- Fixed middle part of a hinge for a sweeper's brush cover; two hinges per machine.
- Datum: the hinge axis, level and crosswise.
- An M12 bolt with a plain shank is the hinge pin.
- Two knuckles on the cover leave an 81 mm gap along the axis. The cover's hinge leaf passes 16 mm from the axis as it turns through 100 degrees.
- A steel post 80 mm wide stands directly behind the barrel and carries it.
- Load about 2 kN, when the 60 kg cover lies open on its stop. The cover is opened for brush changes only.
- Dust and water. 300 a year.

The leaf fixes the largest diameter. At 30 mm the barrel stays 1 mm clear of it all the way round.

An 80 mm length fills the gap with 1 mm of end play and matches the post, so the weld can run the full width. The bore is 12.5 mm, 0.5 mm over the bolt, which allows for some weld distortion.

At 2 kN the pressure on the bolt is 2,000/(12 × 80), about 2 MPa. With so few openings a bush would gain nothing. Plain S235 bar is enough: sawn, drilled through, welded to the post and painted with the bore masked. The bare bore could rust fast to the bolt, so both are greased on assembly.

CAD program (FreeCAD, mm):

```python
"""Hinge barrel. The hinge axis, level on the machine, is drawn upright as z, with z = 0 at mid-length."""

import FreeCAD as App
import Part
from FreeCAD import Vector

BARREL_D = 30
BARREL_L = 80
HINGE_BORE = 12.5

base = Vector(0, 0, -BARREL_L / 2)
barrel = Part.makeCylinder(BARREL_D / 2, BARREL_L, base)
bore = Part.makeCylinder(HINGE_BORE / 2, BARREL_L, base)

result = barrel.cut(bore)
Part.show(result)
```
